- Guides a blade that rises behind a pallet on a roller deck, and takes the pallet's thrust from it.
- Coordinates (y, z) in mm: y runs toward the tail, z is height above the ground with the deck lowered.
- Blade: 15 thick, from y 750 to 765. Its lower edge is at z 835 when raised and 775 when sunk.
- Support: a 50 mm square deck tube, front face at y 820, from z 762 to 812, corner radius 8.
- Rollers of 76 diameter turn at (695.6, 855) and (835.3, 855). Pallets pass at z 893.
- Thrust toward the tail: 4.9 kN on each guide, jolts included, acting on the blade at z 904.
- The blade moves at 25 mm/s, outdoors, with grit about.
- 60 a year.

Between the rollers there are only 63.7, and the guide must hold a blade there and still be strong behind it. It is a fork, laser-cut from 15 mm S355, with a slot of 16 that gives the blade 0.5 on each face. The slot ends at z 772, 3 below the sunk blade.

The thrust goes to the rear, so the rear jaw is 28 deep and the front one 12. That leaves just under 4 to each roller. Both jaws stop at z 888, 5 below the pallet.

The blade levers on its lower edge, so the rear jaw's top takes 4.9 x 69 / 53 = 6.4 kN. Over 70 down to the jaw's root that gives 6.4 kN x 70 / (15 x 28² / 6) = 228 MPa, against 355.

Below the rollers the plate widens and meets the flat of the tube's face, where it is welded.

The model, in CadQuery:

```python
"""Stop guide. Drawn in y and z. It stands between two rollers, and takes the load's thrust from the tail stop into the deck tie."""

import cadquery as cq

TUBE = 50
TUBE_R = 8
BASE_TIES = (100, 845)
LUG_T = 15
DECK_FRONT = -535
DECK_END = 1190
BEARER_Z = 762
DECK_TIES = (DECK_FRONT + TUBE / 2, BASE_TIES[1], DECK_END - TUBE / 2 - 5)
ROLLER_D = 76
ROLLER_Z = 855
BOX_Y = 102
BOX_L = 1200
RUNNER_IN = 18
BOX_Z = ROLLER_Z + ROLLER_D / 2
RUNNER_FRONT = BOX_Y - BOX_L / 2 + RUNNER_IN
TAIL_STOP_Y = RUNNER_FRONT + 1230  # for an ISO 6780 pallet of 1200 x 1000
TAIL_STOP_FOOT = 835
TAIL_STOP_DROP = 60
STOP_GUIDE_TOP = BOX_Z - 5
STOP_PLAY = 0.5


def plate(points, thickness):
    """A flat piece on z = 0 through (x, y) corners; a third number rounds that corner."""
    piece = cq.Workplane("XY").polyline([p[:2] for p in points]).close().extrude(thickness)
    for x, y, *radius in points:
        if radius:
            corner = cq.selectors.NearestToPointSelector((x, y, thickness / 2))
            piece = piece.edges(corner).fillet(radius[0])
    return piece


TIE_FACE = DECK_TIES[1] - TUBE / 2

front, back, floor = TAIL_STOP_Y - STOP_PLAY, TAIL_STOP_Y + LUG_T + STOP_PLAY, TAIL_STOP_FOOT - TAIL_STOP_DROP - 3
rim = [(front - 32, floor - 28, 10), (TIE_FACE - 20, floor - 28, 10), (TIE_FACE, BEARER_Z + TUBE_R), (TIE_FACE, BEARER_Z + TUBE - TUBE_R), (back + 28, BEARER_Z + TUBE + 6, 8), (back + 28, STOP_GUIDE_TOP, 6),
       (back, STOP_GUIDE_TOP, 2), (back, floor, 2), (front, floor, 2), (front, STOP_GUIDE_TOP, 2), (front - 12, STOP_GUIDE_TOP, 4), (front - 12, TAIL_STOP_FOOT, 10), (front - 32, TAIL_STOP_FOOT - 35, 10)]

result = plate(rim, LUG_T)
```
